Design the clamp that fixes a position switch anywhere along a T-slot in an aluminium air gripper. The slot is 10.4 mm wide at its mouth and 13 mm inside; the undersides of its lips are 1.1 mm above its floor. The switch lies on that floor, 7.4 mm wide at its rim, with its back 9.6 mm up. Only the first 14 mm of its length is free on the back; the lamp and lead come after. One M2.5 × 4 screw, tightened to 0.05 N m, must hold the switch against a pull of 30 N on its lead, and loosen again for adjustment. Each gripper has two, so 2,000 a year, used indoors near oil mist.

A U of sheet over the switch can use one screw for everything: the screw presses the switch onto the floor and pulls two outward feet up against the lips. At 0.05 N m it gives about 100 N, and friction of 0.15 on floor and lips holds 30 N.

I punch and bend it from 0.8 mm quarter-hard 304. The feet have 0.3 mm of play under the lips until the screw is tight. They span 12.7 mm, so each catches its lip by 1.15 mm. Inside, the U is 7.8 mm wide and clears the switch's rim.

The top bends most. The lips hold the feet about 11.6 mm apart, so 100 N × 11.6 mm/4 over the 8.5 mm of strip beside the hole gives about 320 MPa, against a yield strength of 515 MPa. A drawn collar of only 0.4 mm, low enough for hard strip not to split, brings the thread to 1.2 mm. The clamp is 11 mm long and leaves the lamp free.

The part in FreeCAD (millimetres):

```python
"""Switch clamp. A U of sheet with two feet, which stand on z = 0; its length lies along y."""

import FreeCAD as App
import Part
from FreeCAD import Vector

M2_5 = (2.5, 0.45, 2.05)
TEE_WIDE = 13
CLAMP_L = 11
CLAMP_W = 9.4
CLAMP_H = 12.3
CLAMP_T, CLAMP_R = 0.8, 0.8
CLAMP_FEET = TEE_WIDE - 0.3
COLLAR_H = 0.4  # drawn from a pilot hole of 1.7, and low enough for the quarter-hard strip not to split

outside, inside = CLAMP_W / 2, CLAMP_W / 2 - CLAMP_T
half = [(inside, 0), (CLAMP_FEET / 2, 0), (CLAMP_FEET / 2, CLAMP_T), (outside, CLAMP_T), (outside, CLAMP_H)]
half = [(inside, CLAMP_H - CLAMP_T)] + half
outline = half + [(-x, z) for x, z in reversed(half)]
points = [Vector(x, -CLAMP_L / 2, z) for x, z in outline]
clamp = Part.Face(Part.makePolygon(points + points[:1])).extrude(Vector(0, CLAMP_L, 0))


def bends(shape, heights):
    """The edges along y at these heights, without those at the tips of the feet."""
    return [e for e in shape.Edges
            if abs(e.CenterOfMass.y) < 0.01
            and abs(e.CenterOfMass.x) < outside + 0.01
            and any(abs(e.CenterOfMass.z - z) < 0.01 for z in heights)]


clamp = clamp.makeFillet(CLAMP_R + CLAMP_T, bends(clamp, (0, CLAMP_H)))
clamp = clamp.makeFillet(CLAMP_R, bends(clamp, (CLAMP_T, CLAMP_H - CLAMP_T)))

# Drawn and tapped collar
collar = Part.makeCylinder((M2_5[0] + CLAMP_T) / 2, COLLAR_H, Vector(0, 0, CLAMP_H - CLAMP_T - COLLAR_H))
hole = Part.makeCylinder(M2_5[0] / 2, CLAMP_H, Vector(0, 0, CLAMP_H / 2))
clamp = clamp.fuse(collar).cut(hole).removeSplitter()

result = clamp
Part.show(result)
```
